- Manifold between a pump block below and a lever valve above, both with ISO 4401 size 03 faces and four through M5 screws. It traps pressure in the closing line.
- Datum: midway between P and T on the lower face; y rearward, z up.
- Along y, at x = 0 and z = 18, it holds: a pilot piston of 10 mm with 3 mm travel, pushed by B; a pressed-in seat, 14 x 8, from y = 15; a poppet of 15.1 mm, 16 mm long behind the seat; a spring, 13 x 55.
- Lines leaving rearward: closing, G3/8 with a 12 mm stud; opening, G1/8. Their hose nuts need spanner room.
- On the right, at x = 23 and z = 18: return to T, G1/8, y = 0; accumulator flange, y = 60, M5 on 21 x 16; release line, G1/8, y = 91.
- 90 bar, mineral oil, portable unit.
- 1,200 a year.

The stacked valve parts set the length. Seat end at 23, poppet 16, spring 55 and stud 12 put the rear face at y = 106, where the closing fitting also backs the spring.

I mill it from 6061-T6. Between the 15.2 mm poppet bore and the outer faces at least 7 mm of metal remains, and 90 bar stresses that by about 15 MPa at the bore, where it is highest. Iron would weigh well over twice as much on a unit that is carried.

Port A meets the bore in front of the seat, and B meets it behind the piston. The piston's bore and the seat's and poppet's bores are finished in one set-up, since the piston's nose must reach through the seat. The front end takes an M14 plug.

The opening line runs in a leg beside the main bore, fed by a cross hole with an M8 taper plug. The leg ends at y = 70, 36 mm short of the closing port. The two hose nuts are thus staggered, and a spanner gets round both.

The part in build123d (millimetres):

```python
"""Port block."""

from typing import NamedTuple
from build123d import *

X, Y, Z = Vector(1, 0, 0), Vector(0, 1, 0), Vector(0, 0, 1)
BOTH = (-1, 1)
M5 = (5, 0.8)
M8F = (8, 1)
M14F = (14, 1.5)
G18 = (9.73, 0.907)
G38 = (16.66, 1.337)
M5_HOLE = 5.5
G18_DEPTH = 8.5
G38_DEPTH = 14
PLUG_DEPTH = 13
POINT = 0.3  # length of a 118 degree drill's point, in diameters
SEAT_L = 8
STACK_W = 46
NG6 = {"P": (-10.4, 0), "T": (10.4, 0), "A": (0, 8.8), "B": (0, -8.7)}
NG6_SCREWS = [(15.5, 21.5), (16.25, -19), (-16.25, -19), (-15.5, 21.5)]
PORT_D = 5
RING_SEAT = 12.4
RING_DEPTH = 1.35
PORT_BLOCK_H, PORT_BLOCK_FRONT, PORT_BLOCK_REAR = 36, -32, 106
PILOT_D = 10
PILOT_STEP = -5
CHECK_SEAT_Y = 15
CHECK_SEAT_D = 14
CHECK_BORE = 15.2
RETURN_PORT_Y, RISER_Y, FEED_PORT_Y = 0, 60, 91
SIDE_PORTS = [(RETURN_PORT_Y, NG6["T"][0]), (FEED_PORT_Y, 0)]  # y, x where the drilling ends
PORT_BLOCK_LEFT, PORT_BLOCK_NECK, PORT_BLOCK_FILLET = -48, -15, 9
OPEN_WAY_Y, OPEN_PORT = -9, (-36, 70)  # the opening port looks to the rear, where a spanner has room round its hose nut
RISER_SCREWS = [(a * 10.5, b * 8) for a in BOTH for b in BOTH]
OIL_WAY = 4.5


def at(point, way=Z, across=None):
    """A place whose z points along way."""
    return Location(Plane(Vector(point), x_dir=across, z_dir=way))


def section(*points, plane=Plane.XZ):
    """A closed outline; as (r, z) on XZ it is revolved about Z."""
    return plane * Face(Wire.make_polygon([Vector(p) for p in points]))


def boss(point, way, d, length, mode=Mode.ADD):
    with Locations(at(point, way)):
        Cylinder(d / 2, length, align=(Align.CENTER, Align.CENTER, Align.MIN), mode=mode)


def bore(point, way, d, depth):
    boss(point, way, d, depth, Mode.SUBTRACT)


def drill(point, way, d, depth):
    """A blind hole that ends in the drill's point."""
    place = at(point, way)
    revolve(place * section((0, 0), (d / 2, 0), (d / 2, depth), (0, depth + POINT * d)), Axis(point, way), mode=Mode.SUBTRACT)


def lead_in(point, way, d):
    revolve(at(point, way) * section((0, 0), (d / 2 + 0.4, 0), (d / 2 - 0.4, 0.8), (0, 0.8)), Axis(point, way), mode=Mode.SUBTRACT)


class Holes(NamedTuple):
    """A line of a hole table. depth is that of the full diameter d; the core hole runs on by past."""
    name: str
    kind: str
    mouths: list
    way: Vector
    d: float
    depth: float
    core: float
    past: float = 0
    pitch: float = 0
    lead: bool = False


def on_face(points, z):
    return [(x, y, z) for x, y in points]


def drilled(name, mouths, way, d, depth):
    return Holes(name, "drilled", mouths, way, d, depth, d)


def through(name, mouths, way, d, wall):
    return drilled(name, mouths, way, d, wall + 0.5)


def sunk(name, mouths, way, d, depth):
    """With a flat floor."""
    return Holes(name, "sunk", mouths, way, d, depth, d)


def bored(name, mouths, way, d, depth, lead=True):
    """An H7 bore with a flat floor; that of the pressed-in valve seat is H6."""
    return Holes(name, "bored", mouths, way, d, depth, round(d - 0.4, 1), lead=lead)


def chamfered(name, mouths, way, d):
    """The lead-in at the far end of a through hole."""
    return Holes(name, "chamfered", mouths, way, d, 0, d, lead=True)


def reamed(name, mouths, way, d, depth, past=1, lead=True):
    return Holes(name, "reamed", mouths, way, d, depth, round(d - 0.2, 1), past, lead=lead)


def core(thread):
    """The diameter of the tapping drill."""
    return round(thread[0] - thread[1], 1)


def tapped(name, mouths, way, thread, depth, past=None):
    """With past = 0, another line of the table gives the core hole."""
    d, pitch = thread
    return Holes(name, "tapped", mouths, way, d, depth, core(thread), 2.5 * pitch if past is None else past, pitch)


def holes(*table):
    for h in table:
        for mouth in h.mouths:
            if h.kind == "drilled" or h.past:
                drill(mouth, h.way, h.core, h.depth + h.past)
            if h.kind not in ("drilled", "chamfered"):
                bore(mouth, h.way, h.d, h.depth)
            if h.lead:
                lead_in(mouth, h.way, h.d)


def on_check(y):
    return [(0, y, PORT_BLOCK_H / 2)]


PORT_BLOCK_HOLES = [
    through("valve bolts", on_face(NG6_SCREWS, 0), Z, M5_HOLE, PORT_BLOCK_H),
    through("P and T", on_face([NG6[port] for port in "PT"], 0), Z, PORT_D, PORT_BLOCK_H),
    sunk("O-ring seats", on_face([NG6[port] for port in "PT"], 0), Z, RING_SEAT, RING_DEPTH),
    drilled("A and B", on_face([NG6[port] for port in "AB"], PORT_BLOCK_H), -Z, PORT_D, PORT_BLOCK_H / 2),
    sunk("pilot room", on_check(PORT_BLOCK_FRONT), Y, core(M14F), PILOT_STEP - PORT_BLOCK_FRONT),
    tapped("plug thread", on_check(PORT_BLOCK_FRONT), Y, M14F, PLUG_DEPTH, 0),
    reamed("bore of the piston", on_check(CHECK_SEAT_Y), -Y, PILOT_D, CHECK_SEAT_Y - PILOT_STEP + 1, lead=False),
    chamfered("the piston's bore", on_check(PILOT_STEP), Y, PILOT_D),
    bored("guide of the poppet", on_check(PORT_BLOCK_REAR), -Y, CHECK_BORE, PORT_BLOCK_REAR - CHECK_SEAT_Y - SEAT_L, lead=False),
    bored("bore of the seat", on_check(CHECK_SEAT_Y + SEAT_L), -Y, CHECK_SEAT_D, SEAT_L, lead=False),
    tapped("G3/8 port", on_check(PORT_BLOCK_REAR), -Y, G38, G38_DEPTH, 0),
    tapped("G1/8 ports", [(STACK_W / 2, y, PORT_BLOCK_H / 2) for y, _ in SIDE_PORTS], -X, G18, G18_DEPTH, 1.5),
    *[drilled("oil way", [(STACK_W / 2, y, PORT_BLOCK_H / 2)], -X, OIL_WAY, STACK_W / 2 - end) for y, end in SIDE_PORTS + [(RISER_Y, 0)]],
    tapped("accumulator block", [(STACK_W / 2, RISER_Y + y, PORT_BLOCK_H / 2 + z) for y, z in RISER_SCREWS], -X, M5, 11.5),
    tapped("opening port", [(*OPEN_PORT, PORT_BLOCK_H / 2)], -Y, G18, G18_DEPTH, OPEN_PORT[1] - OPEN_WAY_Y - G18_DEPTH - 1),
    tapped("thread of the taper plug", [(PORT_BLOCK_LEFT, OPEN_WAY_Y, PORT_BLOCK_H / 2)], X, M8F, 9.5, 3),
    drilled("from B to the opening port", [(PORT_BLOCK_LEFT, OPEN_WAY_Y, PORT_BLOCK_H / 2)], X, PORT_D, -PORT_BLOCK_LEFT),
]

right, step = STACK_W / 2, (PORT_BLOCK_NECK, OPEN_PORT[1])
with BuildPart() as part:
    with BuildSketch() as plan:
        Polygon((PORT_BLOCK_LEFT, PORT_BLOCK_FRONT), (right, PORT_BLOCK_FRONT), (right, PORT_BLOCK_REAR), (PORT_BLOCK_NECK, PORT_BLOCK_REAR), step, (PORT_BLOCK_LEFT, step[1]), align=None)
        fillet(plan.vertices().sort_by_distance(step)[0], PORT_BLOCK_FILLET)
    extrude(amount=PORT_BLOCK_H)
    holes(*PORT_BLOCK_HOLES)

result = part.part
```
